- A serving robot backs into its charging dock with up to 242 N. This part stands behind the plastic panel that bears the contacts and passes the push into two steel plates.
- Datum: the panel's flat back, its centre line, and the lower plate's top.
- Plates: facing surfaces 109 mm apart. Holes of 4.5 mm, 19 mm inward from the panel: one in the lower plate on the centre line, two in the upper at 16 mm either side. The upper plate ends 11 mm inward from the panel.
- Panel: four 4.5 mm holes, 16 mm either side, at heights 22 and 50 mm. A socket's nut, 15 mm over its corners, sits at height 36 mm. Two contact strips across its outside take the push, at heights 63 and 82 mm.
- Other screw heads begin 30 mm either side of the centre line; boards begin 41 mm inward, and a cable grommet under the upper plate 31 mm inward.
- Dry interior. 2,400 a year.

The push has to reach both plates, so I fold a channel that fills the gap: a web 109 mm high against the panel and a 27 mm flange on each plate, of which the upper plate covers 16 mm. It is 3 mm S235, laser-cut, bent twice and zinced.

Shared evenly by the two strips, the 242 N puts 161 N into the upper plate and 81 N into the lower. The web bends most if the lower strip takes it all: the lower plate then gets 242 × 46 / 109 = 102 N, and the moment at that strip is 102 × 63 = 6.4 N m. The full width of 48 mm has 72 mm³ there, so the stress is about 90 MPa against a yield of 235. At the upper row of panel screws two 4 mm holes leave 40 mm of width, or 60 mm³, and the stress is 102 × 50 / 60 = 85 MPa.

The web is 48 mm wide, which stays 6 mm clear of the neighbouring screw heads on each side. An 18 mm hole clears the socket's nut.

All seven screw holes are tapped M4 straight into the sheet; 3 mm is four turns. Panel and plates can then be screwed on from outside, with no nuts to hold in a closed space. The flanges end 14 mm before the boards, and the upper one 4 mm before the grommet.

The part in CadQuery (millimetres):

```python
"""Panel stay. It backs the service panel, and leads the dock's push into both decks.

The solid's origin is on the panel's back at the web's mid-height, 54.5 above the lower deck's top; y is up, z inward.
The constants place it in the robot: heights from the floor.
"""

import cadquery as cq

PANEL_Z = 128
SOCKET_AT = (0, -18)
PANEL_SCREW_PITCH = (32, 28)
BOTTOM_Z, BOTTOM_T = 70, 4
DECK_Z = 183
BOTTOM_TOP = BOTTOM_Z + BOTTOM_T
POST_L = DECK_Z - BOTTOM_TOP
STAY_T, STAY_W, STAY_FLANGE, STAY_SCREW = 3, 48, 27, (16, 19)

y = POST_L / 2
socket_y = PANEL_Z + SOCKET_AT[1] - (BOTTOM_TOP + POST_L / 2)

# the inside bend radius is one thickness
stay = (
    cq.Workplane("YZ")
    .polyline([
        (-y, STAY_FLANGE), (-y, 0), (y, 0), (y, STAY_FLANGE),
        (y - STAY_T, STAY_FLANGE), (y - STAY_T, STAY_T), (-y + STAY_T, STAY_T), (-y + STAY_T, STAY_FLANGE),
    ])
    .close()
    .extrude(STAY_W / 2, both=True)
    .edges("|X and (not <Z) and (not >Z)").fillet(STAY_T)
    .edges("|X and <Z").fillet(2 * STAY_T)
)

panel_screws = (
    cq.Workplane("XY", origin=(SOCKET_AT[0], socket_y, 0))
    .rarray(*PANEL_SCREW_PITCH, 2, 2)
    .circle(4 / 2)
    .extrude(STAY_T)
)
socket = cq.Workplane("XY", origin=(SOCKET_AT[0], socket_y, 0)).circle(18 / 2).extrude(STAY_T)

lower_screw = (
    cq.Workplane("XZ", origin=(0, -y, 0))
    .center(0, STAY_SCREW[1])
    .circle(4 / 2)
    .extrude(-STAY_T)
)
upper_screws = (
    cq.Workplane("XZ", origin=(0, y, 0))
    .pushPoints([(STAY_SCREW[0], STAY_SCREW[1]), (-STAY_SCREW[0], STAY_SCREW[1])])
    .circle(4 / 2)
    .extrude(STAY_T)
)

result = stay.cut(panel_screws).cut(socket).cut(lower_screw).cut(upper_screws)
```
